The skirt encloses a pallet truck's drive end and carries its bumper and corner scanners. Datum: steering axis on the floor, X towards the forks; mm.

- Welds under a plate at Z 330 (edges Y ±318, X -161) and to posts at X 320.
- Castors sweep to Y ±310.
- Drive wheel, 230 across, axle at Z 115: once unscrewed and turned broadside, it must leave forwards.
- Scanners look out at 45° from each front corner: M6 pairs 70 apart at Z 70 and 268, plug hole 22 at Z 125.
- Bumper: M8 at X 66, Z 96 and 132, both sides; on the nose at Y ±142 and ±174, Z 108. Hatch: M8 at Y 102 and 155, Z 216.
- Charging socket, +Y side: body 50 at X 190, Z 150; M5, 56 square.
- Line reamer: 32 at X 255, Z 148, both sides.
- Knocks from pallets; 40 ground clearance. 300 yearly.

One strip of 8 mm S235 goes round the nose and both sides. It is laser-cut with every hole and bent four times by 45°, at an inside radius of 10 mm. The two cut corners become the flat faces that the scanners need, without separate brackets for the angle.

The thickness comes from the screws. Bumper and hatch use M8, and 8 mm gives a thread as long as the screw is thick, so nothing needs a nut inside. The inner faces lie at 314 mm, just outside the castors' sweep. The lower edge stands 50 mm off the floor.

The nose has an arch 244 mm wide, open at the bottom, for the drive wheel. Its top is a half circle centred 7 mm below the axle, so the loosened wheel is let down by 7 mm and then has 7 mm of room all round. The 100 mm of steel above the arch keeps the nose in one piece.

CAD program (CadQuery, mm):

```python
"""Skirt."""

import cadquery as cq

SIDES = (-1, 1)
SKIRT_NOSE, SKIRT_HALF, SKIRT_CORNER, SKIRT_LOW, SKIRT_T, SKIRT_R = -165, 322, 120, 50, 8, 10
PLATE_LOW = 330
POST_FRONT = 320
HATCH_PLAY = 7
HATCH_SCREW_Y = (102, 155)
HATCH_SCREW_Z = 216
REAMER_WAY = 32  # passes the line reamer to the lift's pivots, and their pins
LINK_X = 255
LOWER_Z = 148
WHEEL_D = 230
CHARGE_AT = (190, SKIRT_HALF, 150)
CHARGE_D = 50
CHARGE_HOLES = 56
HOOP_LOW = 88
HOOP_H = 52
HOOP_Z = HOOP_LOW + HOOP_H / 2
CARRIER_X = 30
SCAN_PLANE, SCAN_RISE = 180, 80  # above the floor and the scanner's base; the beam meets the lying test piece of ISO 3691-4, 200 across
SCANNER_LOW = SCAN_PLANE - SCAN_RISE
GUARD_TOP = 242
PLUG_WAY = 22  # its grommet passes an M12 plug
DEEP = 14

CARRIER_SCREWS = [(CARRIER_X + 36, HOOP_Z + t * 18) for t in SIDES]
HATCH_SCREWS = [(HATCH_SCREW_Z, y) for y in HATCH_SCREW_Y]
APRON_SCREWS = [(108, s * y) for s in SIDES for y in (142, 174)]
SHELF_SCREWS = [(t * 35, SCANNER_LOW - 30) for t in SIDES]
GUARD_SCREWS = [(t * 35, GUARD_TOP + 26) for t in SIDES]

skirt_path = [
    (POST_FRONT, SKIRT_HALF),
    (SKIRT_NOSE + SKIRT_CORNER, SKIRT_HALF),
    (SKIRT_NOSE, SKIRT_HALF - SKIRT_CORNER),
    (SKIRT_NOSE, SKIRT_CORNER - SKIRT_HALF),
    (SKIRT_NOSE + SKIRT_CORNER, -SKIRT_HALF),
    (POST_FRONT, -SKIRT_HALF),
]

part = (
    cq.Workplane("XY", origin=(0, 0, SKIRT_LOW))
    .polyline(skirt_path)
    .close()
    .extrude(PLATE_LOW - SKIRT_LOW)
    .edges("|Z and (not >X)")
    .fillet(SKIRT_R + SKIRT_T)
    .faces("|Z or >X")
    .shell(-SKIRT_T)
)

# With the truck jacked under its posts and steered to full lock, the drive wheel is unscrewed and drawn out through this arch
r = WHEEL_D / 2 + HATCH_PLAY
rise = WHEEL_D / 2 - HATCH_PLAY
part = part.cut(
    cq.Workplane("YZ", origin=(SKIRT_NOSE - 1, 0, 0))
    .center(0, rise / 2)
    .slot2D(rise + 2 * r, 2 * r, 90)
    .extrude(DEEP)
)

# Charging contact, on one side only
charge = cq.Workplane("ZX", origin=CHARGE_AT)
part = part.copyWorkplane(charge).hole(CHARGE_D + 2, DEEP)
part = part.copyWorkplane(charge).rarray(CHARGE_HOLES, CHARGE_HOLES, 2, 2).hole(5, DEEP)

# Through both sides
side = cq.Workplane("XZ", origin=(0, -SKIRT_HALF, 0))
part = part.copyWorkplane(side).pushPoints(CARRIER_SCREWS).hole(8)
part = part.copyWorkplane(side).pushPoints([(LINK_X, LOWER_Z)]).hole(REAMER_WAY)

# Nose
nose = cq.Workplane("ZY", origin=(SKIRT_NOSE, 0, 0))
part = part.copyWorkplane(nose).pushPoints(APRON_SCREWS + HATCH_SCREWS).hole(8, DEEP)

# Slanted corners
for s in SIDES:
    corner = cq.Workplane(
        cq.Plane(
            origin=(SKIRT_NOSE + SKIRT_CORNER / 2, s * (SKIRT_HALF - SKIRT_CORNER / 2), 0),
            xDir=(-s, -1, 0),
            normal=(-1, s, 0),
        )
    )
    part = part.copyWorkplane(corner).pushPoints(SHELF_SCREWS + GUARD_SCREWS).hole(6, DEEP)
    part = part.copyWorkplane(corner).pushPoints([(0, SCANNER_LOW + 25)]).hole(PLUG_WAY, DEEP)

result = part
```
